One shaft per machine, 300 a year, carries power from a gear on the left to a chain sprocket on the right, inside the hollow pivots of a trencher's lifting head. From the outer face of its left bearing, a 6207 fills 0 to 17 mm, the gear with a 40 mm bore 17 to 81, an oil seal for a 45 mm shaft 164 to 174, an NU1007 roller bearing (35 mm bore) 407 to 421, and the sprocket with a 35 mm bore 421 to 503; the pivot's bore narrows to 54 mm. At 475 rpm it passes 330 N m, and the chain pulls with 5,070 N at 479 mm, with a shock factor of 1.5 for stones.

The chain hangs 65 mm outside the roller bearing's centre, so it bends the shaft with 5,070 × 0.065 = 330 N m. On 35 mm that is 78 MPa, and 117 with shock, fully reversed at every turn. It falls beside the shoulder against which the bearing sits.

A large fillet would ease that corner, but the bearing's own corner clears only 0.6 mm. So the fillet is 0.6 and the strength comes from the steel: 42CrMo4, bought quenched and tempered to 900 MPa and turned without further heat treatment.

Between gear and bearing the shaft is 45 mm, which suits the seal, gives both a shoulder, and passes the 54 mm bore with 4.5 mm to spare. But the seal has to slide on over the shoulder by the roller bearing, and a 0.5 mm edge there would only narrow it to 44 mm, 2.5 mm more than the seal needs, so the lip could catch and tear. So the shoulder has a lead-in of 20 degrees down to 41.5 mm, 4.8 mm long and free of burrs; the shoulder left still backs the bearing's inner ring. Gear and sprocket have two keys each, opposite one another: 12 × 56 and 10 × 63, at about 83 and 79 MPa. The ends stop 1 mm short of the parts on them, with an M12 thread in each, so that end washers clamp the parts and not the shaft.

The model, in FreeCAD:

```python
"""Cross shaft, along z with the sprocket's end up; the outer face of its left bearing is at z = -87."""

import math
import FreeCAD as App
import Part
from FreeCAD import Vector

SLIP = 0.03
EDGE = 0.5
SNUG = 0.012
PITCH = {3: 0.5, 4: 0.7, 5: 0.8, 6: 1, 8: 1.25, 10: 1.5, 12: 1.75, 16: 2, 20: 2.5, 24: 3}
TAP_DRILL = {5: 4.2, 6: 5, 8: 6.8, 10: 8.5, 12: 10.2, 16: 14, 20: 17.5, 24: 21}
KEY = {22: (6, 6, 3.5), 30: (8, 7, 4), 35: (10, 8, 5), 40: (12, 8, 5)}  # DIN 6885 by shaft: width, height, depth in the shaft
END_THREAD = {8: 20, 12: 28}
SHAFT_IN = 1
TRUNNION_END = 334
CHAIN_HUB = (TRUNNION_END, 416)
CROSS_HUB = 6
SEAT_FILLET = 0.6
SEAL_LEAD = (41.5, 20)  # the cone over which the oil seal slides on: small end, angle
CROSS_SHAFT = ([(35 + SNUG, -86), (40 - SLIP, -69), (45, -CROSS_HUB), (35 + SNUG, 320, SEAT_FILLET), (35 - SLIP, 335)], CHAIN_HUB[1] - SHAFT_IN, [(40, -38, 56, 2), (35, 381.5, 63, 2)])


def half_section(profile):
    """Lines in the XZ plane through points (diameter, z)."""
    return Part.makePolygon([Vector(d / 2, 0, z) for d, z in profile])


def turned(wire):
    return Part.Face(wire).revolve(Vector(0, 0, 0), Vector(0, 0, 1), 360)


def key_seat(shaft, middle, length):
    """The room of a key's pocket, open to +x."""
    width, _, depth = KEY[shaft]
    x, r = shaft / 2 - depth, width / 2
    low, high = middle - length / 2 + r, middle + length / 2 - r
    a, b = Vector(x, -r, low), Vector(x, -r, high)
    c, d = Vector(x, r, high), Vector(x, r, low)
    outline = Part.Wire([
        Part.LineSegment(a, b).toShape(),
        Part.Arc(b, Vector(x, 0, high + r), c).toShape(),
        Part.LineSegment(c, d).toShape(),
        Part.Arc(d, Vector(x, 0, low - r), a).toShape(),
    ])
    return Part.Face(outline).extrude(Vector(10, 0, 0))


def drill_depth(size, depth):
    return depth + 1.7 * PITCH[size]


def tapped(size, depth):
    """The room of a blind tapped hole, from z = 0 down."""
    core, deep = TAP_DRILL[size], drill_depth(size, depth)
    return turned(half_section([(0, 0), (size, 0), (size, -depth), (core, -depth), (core, -deep), (0, -deep - 0.18 * core), (0, 0)]))


def make_cross_shaft(thread=12):
    """With the seal's lead-in at the roller bearing's shoulder."""
    steps, end, seats = CROSS_SHAFT
    (bearing, start), (hub, hub_start), (body, body_start), (seat, shoulder, fillet), (sprocket, seat_end) = steps
    small, angle = SEAL_LEAD
    widens = 2 * math.tan(math.radians(angle))

    lower = half_section([
        (0, start),
        (bearing - 2 * EDGE, start),
        (bearing, start + EDGE),
        (bearing, hub_start),
        (hub - 2 * EDGE, hub_start),
        (hub, hub_start + EDGE),
        (hub, body_start),
        (body - 2 * EDGE, body_start),
        (body, body_start + EDGE),
        (body, shoulder - (body - small) / widens),
        (small, shoulder),
        (seat + 2 * fillet, shoulder),
    ])
    inset = fillet * (1 - math.cos(math.radians(45)))
    corner = Part.Arc(
        Vector(seat / 2 + fillet, 0, shoulder),
        Vector(seat / 2 + inset, 0, shoulder + inset),
        Vector(seat / 2, 0, shoulder + fillet),
    ).toShape()
    upper = half_section([
        (seat, shoulder + fillet),
        (seat, seat_end),
        (sprocket, seat_end + EDGE),  # a seat's lead-in
        (sprocket, end - EDGE),
        (sprocket - 2 * EDGE, end),
        (0, end),
        (0, start),
    ])
    part = turned(Part.Wire(lower.Edges + [corner] + upper.Edges))

    for *pocket, keys in seats:
        for k in range(keys):
            part = part.cut(key_seat(*pocket).rotated(Vector(0, 0, 0), Vector(0, 0, 1), 180 * k))

    hole = tapped(thread, END_THREAD[thread])
    part = part.cut(hole.rotated(Vector(0, 0, 0), Vector(1, 0, 0), 180).translated(Vector(0, 0, start)))
    return part.cut(hole.translated(Vector(0, 0, end)))


result = make_cross_shaft()
Part.show(result)
```
